- Carries a light-collecting fibre to the centre of an archery scope, where its end is the aiming dot.
- Datum: the scope's axis, and the front face of the ring that holds the part.
- The fibre, Ø0.25 mm acrylic, leaves a coil of radius 17.4 round that ring on a tangent, 2.2 behind the face. It must end on the axis, pointing at the archer. Its tip is flared to 1 mm so that it can't slip back.
- Bends below about 4 mm radius leak light.
- The ring can back the part only behind its front face.
- A finger may push the dot sideways with 2 N.
- It stands in front of the target, so it should hide as little as possible and not glint.
- Rain and sun; 1,500 a year.

Guiding a fibre round two bends and protecting it calls for a tube. Hard-drawn stainless hypodermic tube, 0.7 mm outside with a 0.15 mm wall, leaves a 0.4 mm bore for the 0.25 mm fibre. The 1 mm flare can't enter it.

Both bends have a 5.5 mm radius, clear of the 4 mm at which light leaks. The upper one turns 90° toward the archer. The lower one turns 118°, past square, so that the fibre meets its coil on a tangent without a kink. Each end has 1.2 mm of straight tube.

The nose reaches 4.5 mm in front of the ring. Measured along the slant to the last backed point, the lever is about 4.6 mm: 2 × 4.6 / 0.030 mm³ = 310 MPa. Soft 304 yields at about 210 MPa, so the tube has to be hard-drawn. Cutting and bending need little tooling, and blackening stops glints.

CAD program (CadQuery, mm):

```python
"""Pin. The origin is on the scope's axis, 2.2 behind the ring's front face; Y runs toward the target, Z up."""

from math import asin, cos, degrees, radians, sin
import cadquery as cq

GROOVE_R = 17.25
PIN_D = 0.7
PIN_WALL = 0.15
FIBRE_D = 0.25
PIN_BEND_R = 22 * FIBRE_D
PIN_END = 1.2
COIL_R = GROOVE_R + FIBRE_D / 2 + 0.01
FOOT_LEAD = degrees(asin(PIN_BEND_R / (COIL_R - PIN_BEND_R)))  # the pin's foot turns this much past square to meet the coil
FOOT_Z = -(COIL_R - PIN_BEND_R) * cos(radians(FOOT_LEAD))


def pin_path():
    """From the dot along the axis, round the bend, down the stem and round the foot to the coil."""
    dot = cq.Vector(0, -PIN_BEND_R - PIN_END, 0)
    bend_start = cq.Vector(0, -PIN_BEND_R, 0)
    bend_end = cq.Vector(0, 0, -PIN_BEND_R)
    stem_end = cq.Vector(0, 0, FOOT_Z)
    angle = radians(FOOT_LEAD - 90)
    coil = cq.Vector(COIL_R * cos(angle), 0, COIL_R * sin(angle))

    foot = cq.Edge.makeTangentArc(stem_end, cq.Vector(0, 0, -1), coil)
    return cq.Wire.assembleEdges([
        cq.Edge.makeLine(dot, bend_start),
        cq.Edge.makeTangentArc(bend_start, cq.Vector(0, 1, 0), bend_end),
        cq.Edge.makeLine(bend_end, stem_end),
        foot,
        cq.Edge.makeLine(coil, coil + foot.tangentAt(1) * PIN_END),
    ])


pin = (
    cq.Workplane("XZ", origin=(0, -PIN_BEND_R - PIN_END, 0))
    .circle(PIN_D / 2)
    .circle(PIN_D / 2 - PIN_WALL)
    .sweep(cq.Workplane(obj=pin_path()))
)

result = pin
```
